We need an adjusting needle that throttles the air trapped at the end of a cylinder's stroke, so that fitters can set how softly the piston stops. There is one in each end cap: 40,000 a year.

Depths are from the cap's top face. A 7 mm bore goes down to 8.4 mm, followed by an M5x0.5 thread to 14 mm. The edge of a 2 mm seat lies at 16.7 mm. Trapped air, at about 11 bar, arrives just above the seat and leaves through it. None may escape upward; a 4.1x1.6 O-ring is available for that. A retaining ring pressed into the bore has its underside at 1.5 mm and must stop the needle from being screwed out.

The needle must shut the seat fully, and its setting must not drift. It is turned from above with a 2 mm hexagon key. Oil-free air, -10 to 50 °C.

Fine control comes from a slim cone on a fine thread. The cone narrows from 2.6 to 1.2 mm over 4 mm. The first turn lifts it 0.5 mm and opens π/4 × (2² − 1.825²) = 0.5 mm² of the seat. From shut to the retaining ring there are 2 mm of travel, or four turns, and the tip is still inside the seat at the end.

The head is 6.9 mm across. Its groove, 4.4 mm at the root, squeezes the O-ring from 1.6 to 1.3 mm. This seals the bore, and its friction holds the setting. When the cone shuts, the head is still 0.4 mm above the bottom of its bore, so the cone always lands first.

Air pushes the needle up with π/4 × 7² × 1.1 = 42 N, which the thread carries.

I turn it from C360 brass, which cuts freely, and broach the 2 mm deep key socket. About 1 mm of wall remains between the socket's corners and the O-ring groove.

The part in FreeCAD (millimetres):

```python
"""Cushion needle. Z points up from the top of its head, which lies 3.5 mm below the cap's top face when the needle is shut."""

import FreeCAD as App
import Part
from FreeCAD import Vector
from math import cos, pi, radians, sin, tan

M5F_D = 5
BORE = 40
NEEDLE_BORE = 7
NEEDLE_KEY, NEEDLE_KEY_L = 2.05, 2  # for an ISO 2936 hexagon key 2
NEEDLE_PILOT_L = NEEDLE_KEY_L + 1
NEEDLE_PILOT_POINT = 140
NEEDLE_LINE = [(1.2, -15.5), (2.6, -11.5), (2.6, -9.7), (M5F_D - 0.8, -9.7), (M5F_D, -9.3), (M5F_D, -4.5),
               (NEEDLE_BORE - 0.1, -4.5), (NEEDLE_BORE - 0.1, 0)]
NEEDLE_GROOVES = [(4.2, -5.6, -4.5), (4.4, -3.7, -1.7)]


def spin(line):
    """Revolves (diameter, z) points, closed to the axis."""
    line = [(0, line[0][1]), *line, (0, line[-1][1])]
    points = [Vector(d / 2, 0, z) for d, z in dict.fromkeys(line)]
    section = Part.Face(Part.makePolygon(points + points[:1]))
    return section.revolve(Vector(0, 0, 0), Vector(0, 0, 1), 360)


def sleeve(inner, outer, z0, z1):
    base = Vector(0, 0, z0)
    return Part.makeCylinder(outer / 2, z1 - z0, base).cut(Part.makeCylinder(inner / 2, z1 - z0, base))


def drill(d, depth, point):
    """A hole down from the origin, with its depth at full diameter."""
    tip = depth + d / 2 * tan(radians(90 - point / 2))
    return spin([(d, 0), (d, -depth), (0, -tip)])


def hexagon(flats, z0, z1):
    """A socket."""
    r = flats / 2 / cos(pi / 6)
    points = [Vector(r * cos(i * pi / 3), r * sin(i * pi / 3), z0) for i in range(6)]
    return Part.Face(Part.makePolygon(points + points[:1])).extrude(Vector(0, 0, z1 - z0))


needle = spin(NEEDLE_LINE)
for root, z0, z1 in NEEDLE_GROOVES:
    needle = needle.cut(sleeve(root, BORE + 1, z0, z1))
needle = needle.removeSplitter()
needle = needle.cut(drill(NEEDLE_KEY, NEEDLE_PILOT_L, NEEDLE_PILOT_POINT))
needle = needle.cut(hexagon(NEEDLE_KEY, -NEEDLE_KEY_L, 0))

result = needle.removeSplitter()
Part.show(result)
```
